Each track of a sludge robot is driven by one toothed wheel, fixed straight on a hydraulic motor's shaft.

- Datum: the wheel's axis and the track's middle plane.
- Shaft: taper 1 in 10, 35 mm at its wide end, which lies 22 mm inboard of the plane. The seat is 42 mm long, with a 6 mm key reaching 18.9 mm from the axis. A nut draws the wheel on through a 44 mm washer.
- Belt: 72 mm pitch, 13 pitches to a turn, inner face at radius 140. Pockets are 42 mm long, 26 mm wide and 16 mm deep.
- Guide horns stand 14 mm either side of the plane.
- Torque 540 N m, 780 at peak, both ways, at 16 rpm.
- Grit and water; sludge must not pack inside the wheel.
- 120 a year.

Thirteen teeth, a web and a thick hub would be mostly chips if cut from plate, so the wheel is sand-cast in ductile iron. It parts at its middle plane, and the teeth carry 2° of draft from there. Only the hub is machined: faced, tapered, broached and ground, because the taper shares the torque with the key and must seat fully.

The teeth stay as cast. They reach radius 154, 2 mm short of the pocket's floor, and are 17 mm thick in a 26 mm pocket, which leaves room for grit. At peak one tooth may take 780 / 0.149 = 5.2 kN. At the rim it is 33 mm long, so bending is about 24 MPa.

The rim is 22 mm wide and runs between the horns with 3 mm on each side. Six windows of about 54 mm in the 10 mm web let sludge fall through.

CAD program (build123d, mm):

```python
"""Sprocket."""

from build123d import *

SPROCKET_TEETH = 13
WHEEL_R = 140
RIM_W, WEB_T, TOOTH_R = 22, 10, 154
SPROCKET_HUB_W = 44
SPROCKET_BORE = 35
SPROCKET_TAPER = 1 / 10
SPROCKET_KEY = 6
SPROCKET_KEYWAY = 19.2
DRAFT = 2
BASE = (Align.CENTER, Align.CENTER, Align.MIN)
CUT = Mode.SUBTRACT


def outline(*points, plane=Plane.XY):
    """A closed outline through points (x, y) or (x, y, corner radius)."""
    area = sum(a[0] * b[1] - a[1] * b[0] for a, b in zip(points, points[1:] + points[:1]))
    with BuildSketch(plane) as sketch:
        Polygon(*[p[:2] for p in points[::1 if area > 0 else -1]], align=None)
        for x, y, radius in (p for p in points if len(p) == 3):
            fillet(sketch.vertices().sort_by_distance((x, y, 0))[0], radius)
    return sketch.sketch


def half_section(*points):
    """Points (radius, height), to revolve about z."""
    return outline(*points, plane=Plane.XZ)


def both_halves(*points):
    """The same for a wheel that is alike on both sides of z = 0."""
    return half_section(*points, *[(r, -z, *rest) for r, z, *rest in points[::-1] if z])


def wheel_section(hub_d, hub_w):
    """Hub, web and rim of a cast wheel, drafted from its middle plane."""
    return both_halves((0, hub_w / 2), (hub_d / 2, hub_w / 2), (hub_d / 2 + 2, WEB_T / 2, 5), (WHEEL_R - 20, WEB_T / 2, 4),
                       (WHEEL_R - 15, RIM_W / 2, 3), (WHEEL_R - 0.4, RIM_W / 2, 2), (WHEEL_R, 0))


def wheel_windows():
    with PolarLocations(78, 6):
        for turn in (0, 180):
            Cone(27, 27.5, RIM_W / 2, rotation=(turn, 0, 0), align=BASE, mode=CUT)


def sprocket_casting(stock=0):
    with BuildPart() as part:
        revolve(wheel_section(70, SPROCKET_HUB_W + 2 * stock))
        with BuildSketch() as teeth:
            with PolarLocations(0, SPROCKET_TEETH):
                add(outline((WHEEL_R - 8, -21), (TOOTH_R, -9, 5), (TOOTH_R, 9, 5), (WHEEL_R - 8, 21)))
        extrude(teeth.sketch, RIM_W / 2 - 2.5, both=True, taper=DRAFT)
        wheel_windows()
    return part.part


def taper_r(depth):
    """The radius of the sprocket's seat so far from its wide end."""
    return (SPROCKET_BORE - SPROCKET_TAPER * depth) / 2


end = SPROCKET_HUB_W / 2
with BuildPart() as part:
    add(sprocket_casting())
    revolve(half_section((0, -end), (taper_r(0) + 1, -end), (taper_r(1), 1 - end), (taper_r(SPROCKET_HUB_W), end), (0, end)), mode=CUT)
    Box(SPROCKET_KEYWAY, SPROCKET_KEY, SPROCKET_HUB_W, align=(Align.MIN, Align.CENTER, Align.CENTER), mode=CUT)

result = part.part
```
